At the nose of a robot, one holder carries a scanner and, below it, a depth camera that looks forward. Datum: the chassis floor's top, z up; y 0 is the camera's back, y rearward.
- Scanner: 66 wide, 64 deep, 0.28 kg; underside at z 102, middle at y 20; M4 threads in its underside at x ±20, y 22 and 40. It must stay level.
- Camera: 90 x 25 high x 23 deep, 75 g, centred at z 66.5; M4 threads in its back at x ±22.
- Floor: M5 threads at x ±20, y -19.
- The holder comes out with the scanner still mounted.
- Stops of up to 1.7 m/s²; one holder per robot, 300 a year.

The floor's threads lie ahead of the camera's back and the scanner's lie behind it, so the natural form is a Z: foot forward, web up, shelf rearward. It is cut from 3 mm steel, 64 wide, with two bends, and powder-coated.

The web's front face is at y 0 and carries the camera, screwed on from behind. The shelf's top is at z 102 and runs back to y 48, past all four of the scanner's holes.

The foot's screws lie at y -19, and the scanner's front edge is at y -12. A key therefore comes straight down past the scanner, and the holder goes in and out with it mounted. The camera would be in the key's way, so it is fitted after the foot is screwed down.

In a stop the scanner pushes with only 0.5 N. Fore and aft, the web alone gives about 90 N/mm at the shelf's height, so the scanner stays level.

The part in CadQuery (millimetres):

```python
"""Lidar bracket. The depth camera lies on its web at y = 0, and the lidar stands on its shelf."""

import cadquery as cq

SIDES = (1, -1)  # the robot's left (+x), then its right
LIDAR_Y = -401
FACET_Z = 97.5
CLEARANCE, BASE_T = 25, 6
FLOOR = CLEARANCE + BASE_T
SHEET_T = 3
BEND_R = 3
LIDAR_Z = 133
LIDAR_HOLES = [(x, y) for x in (-20, 20) for y in (2, 20)]
LIDAR_WEB_Y, LIDAR_BRACKET_W, NOSE_SCREWS = -421, 64, [(-20, -440), (20, -440)]
DEPTH_CAMERA_HOLES = 44
CLEAR = {3: 3.4, 4: 4.5, 5: 5.5, 6: 6.6, 8: 9, 10: 11}


def bend(y, z):
    """Selects the edge along x through (y, z)."""
    return cq.selectors.NearestToPointSelector((0, y, z))


top, toe = LIDAR_Z - FLOOR, NOSE_SCREWS[0][1] - 8 - LIDAR_WEB_Y
shelf_end = LIDAR_Y + 28 - LIDAR_WEB_Y

bracket = (
    cq.Workplane("YZ", origin=(-LIDAR_BRACKET_W / 2, 0, 0))
    .polyline([
        (toe, 0), (SHEET_T, 0), (SHEET_T, top - SHEET_T), (shelf_end, top - SHEET_T),
        (shelf_end, top), (0, top), (0, SHEET_T), (toe, SHEET_T),
    ])
    .close()
    .extrude(LIDAR_BRACKET_W)
)
for y, z, r in [
    (0, SHEET_T, BEND_R),
    (SHEET_T, 0, BEND_R + SHEET_T),
    (SHEET_T, top - SHEET_T, BEND_R),
    (0, top, BEND_R + SHEET_T),
]:
    bracket = bracket.edges("|X").edges(bend(y, z)).fillet(r)

bracket = (
    bracket
    .copyWorkplane(cq.Workplane("XY", origin=(0, 0, SHEET_T)))
    .pushPoints([(x, y - LIDAR_WEB_Y) for x, y in NOSE_SCREWS])
    .hole(CLEAR[5], SHEET_T)
    .copyWorkplane(cq.Workplane("XY", origin=(0, 0, top)))
    .pushPoints([(x, y + LIDAR_Y - LIDAR_WEB_Y) for x, y in LIDAR_HOLES])
    .hole(CLEAR[4], SHEET_T)
    .copyWorkplane(cq.Workplane("XZ", origin=(0, 0, FACET_Z - FLOOR)))
    .pushPoints([(side * DEPTH_CAMERA_HOLES / 2, 0) for side in SIDES])
    .hole(CLEAR[4], SHEET_T)
)

result = bracket
```
